A rubber flap, 1 mm thick and 340 wide, covers the air slots in a cabinet's roof. Its front edge needs to be held down evenly, so that the rest can lift and fall. Two M5 screws, 240 apart and centred on the flap's width, pass through the flap 10 mm from its front edge into the roof. The slots begin 29 mm behind the screws, and a cable trough stands 21 mm ahead of them. Air lifts the flap with about 1 N. The place is indoors and dry; 900 are wanted a year.

Only two screws hold 340 mm of rubber, so something stiff must spread their grip. A flat steel bar, 340 x 20 x 2, is enough. Between the screws, 1 N spread along the flap bows it by about 0.04 mm; in 1 mm sheet that would be eight times as much.

With the screws on its centreline, the strip's front edge lies flush with the flap's. Its rear edge stays 19 mm ahead of the slots and forms the line where the rubber bends. The two holes are 5.5, clear for M5. It is laser cut and powder coated, with no folds.

The model, in OpenSCAD:

```openscad
// Vent strip. y runs rearward from the middle of the cabinet's roof: the flap reaches from 335 to 560. z = 0 is the flap's top.

$fn = 96;

T = 2;
CLEAR = 5.5;
VENT_W = 340;
VENT_Y = [335, 560];
VENT_STRIP = 20;
VENT_SCREWS = [for (x = [-120, 120]) [x, VENT_Y[0] + VENT_STRIP / 2]];

eps = 0.01;

difference() {
    translate([-VENT_W / 2, VENT_Y[0], 0])
        cube([VENT_W, VENT_STRIP, T]);
    for (p = VENT_SCREWS)
        translate([p[0], p[1], -eps])
            cylinder(d = CLEAR, h = T + 2 * eps);
}
```
